This jaw goes behind a silicon wafer in hand tweezers, while an opposing lip presses on the front. x runs back from the jaw's front edge; heights are from its leg's inner face.

- Leg: enters from x = 51 to 15, 5.7 mm wide narrowing to 4.1, 2.0 mm thick thinning to 1.1; tapped M2.5 at x = 20.5 and 46.5 for slotted countersunk screws, ISO 2009 M2.5 x 4, with heads 4.7 mm wide and 1.5 mm high.
- The wafer's back lies in a plane 1.2 mm toward the other jaw at x = 0, meeting the leg's inner face at x = 30.
- Rims of 100 to 150 mm wafers stop, centred, at x = 9.
- The other jaw has 5 mm holes at x = 10, 20.5 mm apart, their mouths 1.1 mm behind its lip. They must guide the jaws before the lip is 2 mm away.
- Enters a 4.1 mm gap, and slips under a flat wafer 0.525 mm thick with a rounded rim.
- Lip force 4.4 N.
- No metal or hard filler on the wafer; isopropanol wipes.
- 3,000 yearly, replaceable by screwdriver.

Unfilled copolyester suits the wafer and the isopropanol, and injection moulding forms blade, pegs and leg channel in one piece. The inner face is flat and leans 1.2 mm in 30 mm to lie in the wafer's plane.

Two 3.5 mm pegs at the hole spacing stop and centre the rim. They stand 3.9 mm high, so they enter the holes with the lip still 3.9 - 1.1 = 2.8 mm away.

To slip under a flat wafer, the front edge is 0.15 mm thick. That is too thin to fill in our mould, so the front is moulded 0.8 to 1.1 mm thick and milled: the flanks at 14 degrees to the leg's inner face, and a stiffening pad 15 mm wide at 20 degrees. At the rim's stop the blade is about 2.1 mm thick, half the gap.

The stem is 8 mm wide and 4 mm thick at the back. Its channel has 3 degrees of draft and at least 0.1 mm of play a side, and two countersunk holes take the screws.

CAD program (build123d, mm):

```python
"""Lower paddle."""

from math import radians, tan
from build123d import *

LENGTH, TIP_X = 150, 15
GRIP_T = 2
LEG_PLAN = [(TIP_X, 2, 1.9), (52, 2.8, 300), (81, 4.7, 200), (110, 4.2, 400), (LENGTH, 5.1, 4.9)]  # x, half width, radius
TIP_T = 1.1  # inside the paddle's stem the tang tapers to this
THREAD_D = 2.5
HEAD_H = 1.5
CLEAR_D, SINK_D = 2.7, 4.9
SCREW_X = (20.5, 46.5)
PADDLE_W, SHOULDER_R, CORNER_R, EDGE_R = 30, 8, 0.5, 0.3
STEM_END, STEM_W, STEM_T = 51, 8, 4
DRAFT = 1
CHANNEL_PLAY, CHANNEL_DRAFT, CHANNEL_R = 0.1, 3, 0.3  # play beside the tang and radius, both at the floor
PEG_X, PEG_PITCH = 10, 20.5
MARK_DEPTH = 0.1
LOWER_BACK, LOWER_CROWN_X = 15.5, 42
BLADE_L, BLADE_DROP = 30, 1.2  # this lean lays blade and lip parallel at a pinch of about 7 N
LAND_T, PAD_W, PAD_L, PAD_T = 0.8, 15, 8, 1.1  # the front as moulded, before its edge is cut
EDGE_T, FLANK_ANGLE = 0.15, 14  # the feather edge passes under the round rim of a wafer that lies flat
PAD_ANGLE = 20
PEG_D, PEG_DROP, PEG_MARK_D = 3.5, 4.7, 1.5
LOWER_SEATS = (3.3, STEM_T)
TAPER = tan(radians(DRAFT))
TANG_SLOPE = (GRIP_T - TIP_T) / (STEM_END - TIP_X)
EDGE = (0, 0, EDGE_T - BLADE_DROP)
PEGS = [(PEG_X, -PEG_PITCH / 2), (PEG_X, PEG_PITCH / 2)]
REACH = 40  # extent of the cutting bodies


def leg_plan():
    with BuildSketch() as plan:
        Polygon(*[(x, -y) for x, y, _ in LEG_PLAN], *[(x, y) for x, y, _ in LEG_PLAN[::-1]], align=None)
        for x, y, radius in LEG_PLAN:
            fillet([v for v in plan.vertices() if abs(v.X - x) + abs(abs(v.Y) - y) < 0.001], radius)
    return plan.sketch


def paddle_plan(back):
    with BuildSketch() as plan:
        half = [(0, PADDLE_W / 2), (back, PADDLE_W / 2), (back, STEM_W / 2), (STEM_END, STEM_W / 2)]
        Polygon(*[(x, -y) for x, y in half], *half[::-1], align=None)
        _, shoulder, end = plan.vertices().group_by(Axis.X)
        fillet([v for v in shoulder if abs(v.Y) < STEM_W], SHOULDER_R)
        fillet([v for v in shoulder if abs(v.Y) > STEM_W] + end, CORNER_R)
    return plan.sketch


def outer_rim(body, front=0):
    """The edges between a body's outer face and its drafted walls, behind x = front."""
    outer, walls = [], []
    for face in body.faces():
        rise = face.normal_at().Z
        (outer if rise > 0.5 else walls if rise > 0 else []).extend(face.edges())
    return [edge for edge in outer if edge in walls and edge.center().X > front]


def channel():
    """The drafted seat of the leg's tang, which lies flush behind x = 30 and up to 0.6 below the blade's face in front of it."""
    with BuildPart() as seat:
        with BuildSketch(Plane.XY.offset(-STEM_T)):
            add(leg_plan())
            offset(amount=CHANNEL_PLAY + (STEM_T + GRIP_T) * tan(radians(CHANNEL_DRAFT)))
        extrude(amount=STEM_T + GRIP_T, taper=CHANNEL_DRAFT)
        split(bisect_by=Plane((TIP_X, 0, TIP_T), z_dir=(TANG_SLOPE, 0, -1)))
        fillet(outer_rim(seat), CHANNEL_R)
    return seat.part


def screw_hole(top):
    """Clearance hole and 90 degree seat for a screw whose top lies at this height."""
    apex = top - HEAD_H - THREAD_D / 2
    with BuildPart() as hole:
        with BuildSketch(Plane.XZ):
            Polygon((0, 0), (CLEAR_D / 2, 0), (CLEAR_D / 2, apex + CLEAR_D / 2), (SINK_D / 2, apex + SINK_D / 2),
                    (SINK_D / 2, STEM_T), (0, STEM_T), align=None)
        revolve(axis=Axis.Z)
    return hole.part


def under_blade():
    """The room on the lower paddle's inner side: the blade is flat, and leans toward the other jaw."""
    with BuildPart() as room:
        with BuildSketch(Plane.XZ):
            Polygon((-BLADE_L, -2 * BLADE_DROP), (-BLADE_L, -REACH), (LENGTH, -REACH), (LENGTH, 0), (BLADE_L, 0), align=None)
        extrude(amount=REACH, both=True)
    return room.part


def lower_moulding():
    """The lower paddle before its edge is cut."""
    with BuildPart() as paddle:
        with BuildSketch(Plane.XY.offset(-BLADE_DROP)):
            add(paddle_plan(LOWER_BACK))
        extrude(amount=BLADE_DROP + STEM_T, taper=DRAFT)
        with BuildSketch(Plane.XZ):  # wedge
            with BuildLine():
                wedge = TangentArc((LOWER_CROWN_X, STEM_T), (0, LAND_T - BLADE_DROP), tangent=(-1, 0))
                Polyline(wedge @ 1, (0, STEM_T), wedge @ 0)
            make_face()
        extrude(amount=REACH, both=True, mode=Mode.SUBTRACT)
        fillet(outer_rim(paddle, LAND_T), EDGE_R)
        with BuildSketch(Plane.XZ):  # pad that stiffens the front edge
            Polygon((0, -BLADE_DROP), wedge @ (1 - PAD_L / LOWER_CROWN_X), (PAD_T * TAPER, PAD_T - BLADE_DROP), align=None)
        extrude(amount=PAD_W / 2, both=True)
        add([under_blade(), channel()], mode=Mode.SUBTRACT)
        with BuildSketch():  # pegs: the wafer's rim stops on them
            with Locations(PEGS):
                Circle(PEG_D / 2)
        extrude(amount=PEG_DROP, dir=(0, 0, -1), taper=DRAFT)
        fillet(paddle.edges().group_by(Axis.Z)[0], EDGE_R)
        with Locations([(x, y, -PEG_DROP) for x, y in PEGS]):  # ejector marks
            Cylinder(PEG_MARK_D / 2, 2 * MARK_DEPTH, mode=Mode.SUBTRACT)
        add([Pos(x, 0) * screw_hole(top) for x, top in zip(SCREW_X, LOWER_SEATS)], mode=Mode.SUBTRACT)
    return paddle.part


with BuildPart() as paddle:
    add(lower_moulding())
    split(bisect_by=Pos(EDGE) * Rot(0, -PAD_ANGLE, 0) * Plane.XY, keep=Keep.BOTTOM)  # lead-in across the pad
    with Locations(Pos(EDGE) * Rot(0, -FLANK_ANGLE, 0)):  # the flanks on both sides of it
        with GridLocations(0, PAD_W + REACH, 1, 2):
            Box(REACH, REACH, STEM_T, align=(Align.CENTER, Align.CENTER, Align.MIN), mode=Mode.SUBTRACT)

result = paddle.part
```
